This part is both the main circuit and the structure of a 46 g indoor quadcopter. Datum: its centre, nose toward +y.
- Four motors stand 59 mm out, on the diagonals. Each sits in a rubber mount with a groove 9 mm in diameter and 1.2 mm high; the mount's flange is 12.6 mm across.
- Each motor lifts with up to 0.18 N.
- A landing leg straddles each motor along the diagonal. Its two solderable prongs, 1.2 mm thick (±10%), span 7.1 to 10.2 mm from the motor's axis.
- Two rows of eight 0.5 mm square pins, 2 mm pitch, at x = ±12.7 mm, centred on y = -5.3 mm.
- Radio module 18 x 31 mm, centred on y = -13.3 mm; its rear 6.3 mm is antenna and needs free space below.
- USB socket at the right edge with four through legs, at x = 19.9 and 16.4 mm, y = 5.2 and 12.4 mm.
- Battery current up to 5 A.
- 5,000 a year.

The part must carry both circuit and thrust, so it is a four-layer FR4 circuit board, 1.2 mm thick to suit the mounts' grooves, with its outline routed.

A 45 mm square centre holds the electronics and ends at y = -22.5 mm, which leaves the antenna overhanging. Four arms taper outward to rings 13.2 mm across with 9 mm holes, just wider than the rubber flange. A tapered slot lightens each arm by about 0.13 g and leaves two 2.1 mm rails. At the slot's wide end, 0.18 N x 28 mm on a section modulus of 1.0 mm³ gives 5 MPa, so thrust is no concern.

The leg slots are 1.4 mm wide: a prong 10% over thickness measures 1.32 mm and still enters, with room for solder. They are plated. The outer one runs out through the arm's tip and the inner one opens into the arm's slot. Pin holes are 0.8 mm, over the pins' 0.71 mm diagonal. The nose has two small hooks, and the centre two 2.2 mm holes.

CAD program (CadQuery, mm):

```python
"""Frame board."""

import cadquery as cq

BOARD_T = 1.2
CENTRE_W = 45
ARM_ANGLES = (45, -45, -135, 135)  # motors 1 to 4
MOTOR_R = 59
ARM_ROOT_R, ARM_ROOT_W, ARM_TIP_W = 25, 8.6, 5.4
ARM_BLEND = 1
RING_D = 13.2
RING_BORE = 9
FORK_L, FORK_CHAMFER = 9.7, 1.5
SLOT_ROOT_R, SLOT_ROOT_W, SLOT_TIP_R, SLOT_TIP_W = 31, 3.8, 48.9, 1.9
LEG_SLOT_W = BOARD_T + 0.2  # takes a leg of the thickest laminate; plated, so that solder wicks between its walls and the leg
LEG_SLOT_END, LEG_SLOT_L = 7.3, 2.6  # from the motor's axis to the start of the straight walls, and the walls' length; the round ends lie beyond
LAND_HOLE_AT = (7.2, 1.7)
LAND_HOLE_D = 0.5
HOOK_IN, HOOK_STEM, HOOK_OUT, HOOK_H, HOOK_GAP = 5.2, 7.3, 8.9, 3.3, 1.6
HOOK_R = 0.7
MOUNT_HOLES, MOUNT_D = ((12.8, 12.8), (-17.2, -2.4)), 2.2
ROW_X, ROW_Y, PIN_PITCH, PINS = 12.7, -5.3, 2, 8
PIN_HOLE = 0.8
USB_X, USB_Y = 22.7, 8.8  # the mouth
USB_LEGS, USB_LEG_HOLE = ((-2.8, 3.6), (-6.3, 3.6)), 0.9


def pin_places():
    return [(side * ROW_X, ROW_Y + (k - (PINS - 1) / 2) * PIN_PITCH) for side in (-1, 1) for k in range(PINS)]


def usb_leg_places():
    return [(USB_X + x, USB_Y + side * y) for x, y in USB_LEGS for side in (-1, 1)]


def arm_blank():
    """One arm along +x: tapered beam, motor ring and forked tip."""
    ring_in, tip, half = MOTOR_R - RING_BORE / 2, MOTOR_R + FORK_L, ARM_TIP_W / 2
    side = [(ARM_ROOT_R, ARM_ROOT_W / 2), (ring_in, half), (tip - FORK_CHAMFER, half), (tip, half - FORK_CHAMFER)]
    ring = cq.Workplane("XY").center(MOTOR_R, 0).circle(RING_D / 2).extrude(BOARD_T)
    return (
        cq.Workplane("XY")
        .polyline([(x, -y) for x, y in side] + side[::-1])
        .close()
        .extrude(BOARD_T)
        .union(ring)
        .edges("|Z")
        .filter(lambda e: abs(e.Center().x - MOTOR_R) < RING_D / 2)
        .fillet(ARM_BLEND)
    )


def arm_openings():
    """The tapered slot, the grommet's hole, the legs' plated slots and the land holes."""
    root, tip = SLOT_ROOT_W / 2, SLOT_TIP_W / 2
    leg_x = LEG_SLOT_END + LEG_SLOT_L / 2
    land_x, land_y = LAND_HOLE_AT
    return (
        cq.Workplane("XY")
        .moveTo(SLOT_ROOT_R, root)
        .lineTo(SLOT_TIP_R, tip)
        .threePointArc((SLOT_TIP_R + tip, 0), (SLOT_TIP_R, -tip))
        .lineTo(SLOT_ROOT_R, -root)
        .threePointArc((SLOT_ROOT_R - root, 0), (SLOT_ROOT_R, root))
        .close()
        .extrude(BOARD_T)
        .pushPoints([(MOTOR_R, 0)])
        .circle(RING_BORE / 2)
        .extrude(BOARD_T)
        .pushPoints([(MOTOR_R - leg_x, 0), (MOTOR_R + leg_x, 0)])
        .slot2D(LEG_SLOT_L + LEG_SLOT_W, LEG_SLOT_W)
        .extrude(BOARD_T)
        .pushPoints([(MOTOR_R - land_x, -land_y), (MOTOR_R + land_x, -land_y)])
        .circle(LAND_HOLE_D / 2)
        .extrude(BOARD_T)
    )


def nose_hook():
    """The right one of the two hooks at the nose."""
    edge = CENTRE_W / 2
    return (
        cq.Workplane("XY")
        .polyline([
            (HOOK_IN - 2, edge - 1), (HOOK_OUT + 1, edge - 1), (HOOK_OUT + 1, edge), (HOOK_STEM, edge),
            (HOOK_STEM, edge + HOOK_GAP), (HOOK_OUT, edge + HOOK_GAP), (HOOK_OUT, edge + HOOK_H),
            (HOOK_IN, edge + HOOK_H), (HOOK_IN, edge), (HOOK_IN - 2, edge),
        ])
        .close()
        .extrude(BOARD_T)
        .edges("|Z")
        .filter(lambda e: HOOK_IN - 0.1 < e.Center().x < HOOK_STEM + 0.1)
        .fillet(HOOK_R)
    )


def on_centre_edge(e):
    c = e.Center()
    return abs(max(abs(c.x), abs(c.y)) - CENTRE_W / 2) < 0.01


arm, openings, hook = arm_blank(), arm_openings(), nose_hook()

board = cq.Workplane("XY").rect(CENTRE_W, CENTRE_W).extrude(BOARD_T)
for angle in ARM_ANGLES:
    board = board.union(arm.rotate((0, 0, 0), (0, 0, 1), angle))
board = board.edges("|Z").filter(on_centre_edge).fillet(ARM_BLEND)
for angle in ARM_ANGLES:
    board = board.cut(openings.rotate((0, 0, 0), (0, 0, 1), angle))
board = board.union(hook).union(hook.mirror("YZ"))

result = (
    board.faces(">Z")
    .workplane(origin=(0, 0, 0))
    .pushPoints(MOUNT_HOLES)
    .hole(MOUNT_D)
    .pushPoints(pin_places())
    .hole(PIN_HOLE)
    .pushPoints(usb_leg_places())
    .hole(USB_LEG_HOLE)
)
```
